A robot's upper arm has two side plates: one is driven, and this one runs free on 8 x 16 x 5 mm ball bearings at the shoulder and at the elbow, 200 mm further on. With the shoulder as origin and x toward the elbow, M4 spacers tie the plates at (59, -9) and (110, -5), and a cloth guard is screwed on with M3 at (130, 3) and (133, -9). When the arm reaches down, a fixed cover's edge comes to lie from (43, 21) to (60, 14), and 8 mm must stay free there for cloth and a strap. The shoulder drive peaks at 36 N m, of which up to half may pass through this plate. Yearly need: 25.

The cover's edge would foul a straight link, so the plate is cranked. Next to the shoulder its upper edge drops below the line of the pivots, and the lower edge drops with it to keep a neck 22 mm deep. That leaves about 9 mm to the cover.

The neck sets the thickness. At 4 mm its section modulus is 4 x 22² / 6 = 323 mm³, so 18 N m gives 56 MPa, far below the yield of 6061-T6.

Both ends widen to 42 mm round the bearings. Their seats are reamed 0.015 mm under size for a press fit, since a laser-cut hole is neither round nor accurate enough. Two windows save weight where the plate is deepest, and the M3 threads sit in the solid web between them. The outline is laser-cut, which needs no tool, and the plate is anodised.

The model, in FreeCAD:

```python
"""Upper idle plate."""

import math
import FreeCAD as App
import Part
from FreeCAD import Vector

CLEAR = {2.2: 2.5, 2.5: 2.8, 2.9: 3.3, 3: 3.4, 4: 4.5, 5: 5.5, 6: 6.6}  # clearance holes
METAL_FIT = 0.015  # in aluminium: a pressed bearing's seat is so much under size (N7)
BEARINGS = {"688": (8, 16, 5), "608": (8, 22, 7), "6808": (40, 52, 7)}
SHOULDER = (-50, 420)
UPPER_LONG = 200
UPPER_POSE = 19
OUTER_T = 4  # link plates
OUTER_HUB = 21
UPPER_SPACERS = [(59, -9), (110, -5)]
UPPER_STRAP = (55, 477, 30, 84)  # first row: y, z, way, deep
GUARD_LONG, GUARD_ACROSS = 18, (-23, -11)  # length, screws across the section

# x and y are the turret's y and z; z runs along the pitch axes
UPPER = App.Placement(Vector(*SHOULDER, 0), App.Rotation(Vector(0, 0, 1), UPPER_POSE))


def box(x0, y0, x1, y1):
    return [(x0, y0), (x1, y0), (x1, y1), (x0, y1)]


def polar(r, angle):
    return Vector(r * math.cos(math.radians(angle)), r * math.sin(math.radians(angle)), 0)


def prism(outline, t, radius):
    """Extrudes an outline upward and rounds its corners."""
    points = [Vector(x, y, 0) for x, y in outline]
    solid = Part.Face(Part.makePolygon(points + points[:1])).extrude(Vector(0, 0, t))
    corners = [e for e in solid.Edges if abs(e.Vertexes[0].Z - e.Vertexes[-1].Z) > t / 2]
    return solid.makeFillet(radius, corners)


def guard_holes(link):
    """Where the guard's screws meet a link's plates."""
    y, z, way, deep = UPPER_STRAP
    start = Vector(y, z, 0) + polar(GUARD_LONG / 2, way)
    points = [link.inverse().multVec(start + polar(deep / 2 + x, way - 90)) for x in GUARD_ACROSS]
    return [(p.x, p.y) for p in points]


def link_plate(outline, hubs, windows, t, bores):
    plate = prism(outline, t, 4)
    plate = plate.fuse([Part.makeCylinder(radius, t, Vector(x, 0, 0)) for x, radius in hubs]).removeSplitter()
    cuts = [prism(window, t, 3) for window in windows]
    for points, d in bores:
        cuts += [Part.makeCylinder(d / 2, t + 2, Vector(x, y, -1)) for x, y in points]
    return plate.cut(cuts).removeSplitter()


ends = (0, UPPER_LONG)
bores = [([(x, 0) for x in ends], BEARINGS["688"][1] - METAL_FIT)]  # this side runs on the stub

result = link_plate(
    [(0, -19), (24, -27), (56, -27), (84, -19), (UPPER_LONG, -19), (UPPER_LONG, 17), (150, 11), (72, 11), (46, -5), (29, -5), (0, 17)],
    [(x, OUTER_HUB) for x in ends],
    [box(76, -11, 101, 3), box(144, -11, 176, 4)],
    OUTER_T,
    [*bores, (UPPER_SPACERS, CLEAR[4]), (guard_holes(UPPER), 3)],
)
Part.show(result)
```
